This part is the fixed pole of an oil-filled AC solenoid and also anchors its pressure tube in the valve body. Take z = 0 at its inner end, outward positive, in mm.

- Body: M20 × 1 thread; end face at z = 10.5, with a counterbore 21.8 in diameter and 3.15 deep for a 17.8 × 2.4 O-ring.
- Centring spring, 8.8 outside: its outer end rests at z = 11.5.
- Push pin, hexagonal, 4 across flats, slides through; oil must pass it.
- Coil: leaves 27.8 diameter up to z = 15, then a 22.5 bore; its yoke feeds flux in at z = 15 to 17.8.
- Non-magnetic tube, 22 × 19.3, starts at z = 20 and needs a permanent oil-tight joint.
- Armature, 19.14 in diameter, strikes at z = 32.
- Copper shading ring in that face: 14.3 × 11.3, 0.8 thick.

Oil reaches 105 bar. The supply is 50 or 60 Hz. Two per valve make 40,000 a year.

One piece has to carry flux, hold pressure and take a weld, so I use magnetic stainless 430, turned from bar.

At 105 bar the 21.8 mm seal circle gives 10.5 × 373 = 3.9 kN. The 18 mm neck behind the thread, hollowed by the 9.3 mm spring pocket, carries 3,900 / 187 = 21 MPa. The weakest section is the weld, which must go through the tube's full 1.35 mm wall: the 19.3 mm bore gives 10.5 × 293 = 3.1 kN, and 3,100 / 88 = 35 MPa. Both are low. The neck also seats the O-ring. A 27 mm collar stops on the body and has flats 24 mm apart for a spanner; at 4 mm thick it stays clear of the yoke.

A 19.26 mm spigot, 12 mm long, centres the tube for welding. Crossed slits, 0.6 mm wide, break up eddy currents in it. They are 9.5 mm deep and so end 2.5 mm short of the seam.

The shading ring lies in a groove 1.1 mm deep, 0.3 mm below the face, so the armature strikes steel instead of copper. Four lugs are staked over it. The 4.8 mm centre hole lets oil past the pin's flats.

CAD program (build123d, mm):

```python
"""Pole."""

from build123d import *

BODY_L = 65
END = BODY_L / 2
SEAT_X = 16.5
TUBE_THREAD = 20
GLAND_W = 3.15
WASHER_T = 1
SPRING_L = 16
SPRING_X = SEAT_X + WASHER_T
TUBE_D = 22
TUBE_BORE = 19.3
PILOT_PLAY = 0.04
POLE_X, POLE_L, SPIGOT_L, NECK_D = 22, 32, 12, 18
COLLAR_Z, COLLAR_D, COLLAR_T, COLLAR_AF = END - POLE_X, 27, 4, 24
SPIGOT_D, EDGE = TUBE_BORE - PILOT_PLAY, 0.25
POCKET_D, POCKET_L = 9.3, SPRING_X + SPRING_L - POLE_X
SHADE_D, SHADE_BORE, SHADE_T, SHADE_DEPTH, EDDY_W, EDDY_DEPTH = 14.4, 11.2, 0.8, 1.1, 0.6, 9.5
PUSH_HOLE = 4.8
UP = (Align.CENTER, Align.CENTER, Align.MIN)
CUT = Mode.SUBTRACT


def turned(*points, mode=Mode.ADD):
    """Revolves a half section of (radius, z) points about z."""
    with BuildSketch(Plane.XZ) as section:
        Polygon(*points, align=None)
    revolve(section.sketch, Axis.Z, mode=mode)


def ring(outside, bore, length):
    with BuildPart() as part:
        Cylinder(outside / 2, length, align=UP)
        Hole(bore / 2)
    return part.part


def pole_blank():
    neck, back, seam = COLLAR_Z - GLAND_W, COLLAR_Z + COLLAR_T, POLE_L - SPIGOT_L
    with BuildPart() as pole:
        turned((POCKET_D / 2, 0), (TUBE_THREAD / 2 - 0.7, 0), (TUBE_THREAD / 2, 0.7), (TUBE_THREAD / 2, neck), (NECK_D / 2, neck),
               (NECK_D / 2, COLLAR_Z), (COLLAR_D / 2, COLLAR_Z), (COLLAR_D / 2, back), (TUBE_D / 2, back), (TUBE_D / 2, seam),
               (SPIGOT_D / 2, seam), (SPIGOT_D / 2, POLE_L - EDGE), (SPIGOT_D / 2 - EDGE, POLE_L), (PUSH_HOLE / 2, POLE_L),
               (PUSH_HOLE / 2, POCKET_L), (POCKET_D / 2, POCKET_L))
        with GridLocations(0, COLLAR_AF + 4, 1, 2):  # spanner flats
            Box(COLLAR_D, 4, POLE_L, align=UP, mode=CUT)
        with Locations((0, 0, POLE_L - SHADE_DEPTH)):
            add(ring(SHADE_D, SHADE_BORE, SHADE_DEPTH), mode=CUT)
        with Locations((0, 0, POLE_L - EDDY_DEPTH)), PolarLocations(0, 2, angular_range=180):  # crossed slits against eddy currents
            Box(TUBE_D, EDDY_W, EDDY_DEPTH, align=UP, mode=CUT)
    return pole.part


with BuildPart() as pole:
    add(pole_blank())
    for offset, mode in ((0.5, CUT), (-0.3, Mode.ADD)):  # four lugs are staked over the shading ring
        with PolarLocations(SHADE_D / 2 + offset, 4, 45), Locations((0, 0, POLE_L - SHADE_DEPTH + SHADE_T)):
            Box(0.7, 2, SHADE_DEPTH - SHADE_T, align=UP, mode=mode)

result = pole.part
```
